A rubber lip seals the idle side of a robot's shoulder and needs something to run on, because the arm itself is painted cast aluminium.

- Arm: a machined flat pad about 131.7 mm across. Through its middle passes a steel trunnion 86 mm across. The six M4 threads for the trunnion's screws, on a 94 mm circle, open in the pad; these screws go in after the part is on.
- Lip: touches on a circle of about 129 to 130 mm, with about 0.05 N per mm. It is fixed to the turret, on a face 10.8 mm from the pad, and needs its track 10 mm from that face.
- Motion: 210° at up to 285°/s.
- At assembly the arm slides sideways over the lip, which a thin shim covers meanwhile. No sharp edge may catch.
- Hot water, cleaning foam, salt and fats. No gap behind the part may hold water.
- 300 a year.

The 10.8 and 10 mm faces leave 0.8 mm, which is a sheet thickness. So this is a flat ring from cold-rolled sheet, laser-cut; turning one so thin would mean holding it flat for little gain.

Stainless 316 stands salt and cleaning foam, and a polished face spares the rubber. Polishing also breaks the cut edges.

Outside it is 131.8 mm, so the lip's circle lies about 1 mm inside the edge and the ring covers the whole pad. The bore is 86.3 mm, which clears the trunnion by 0.15 mm a side and leaves a band almost 23 mm wide on the pad. The six threads open in this band, out to 98 mm across, and adhesive that set in them could block the trunnion's screws. So the adhesive is spread only outside a 104 mm circle, and right out to the edge. That bond is almost 14 mm wide and unbroken all round, so it shuts out water, and it needs no screw heads in the lip's way. The outer edge on the lip's side has a 0.3 mm chamfer, which leads the arm on over the shim.

CAD program (CadQuery, mm):

```python
"""Shoulder wear ring."""

import cadquery as cq

WEAR = 0.8
BOND = 0.1
SHOULDER_D = 131
PAD_OVER = 0.8  # a fork's pad and its wear disc are so much larger than the seal ring
TRUNNION_PILOT = 86

d = TRUNNION_PILOT + 3 * BOND

disc = (
    cq.Workplane("XY")
    .circle((SHOULDER_D + PAD_OVER) / 2)
    .extrude(WEAR)
    .faces(">Z")
    .edges()
    .chamfer(0.3)
    .faces(">Z")
    .workplane(origin=(0, 0, WEAR))
    .hole(d)
)

result = disc
```
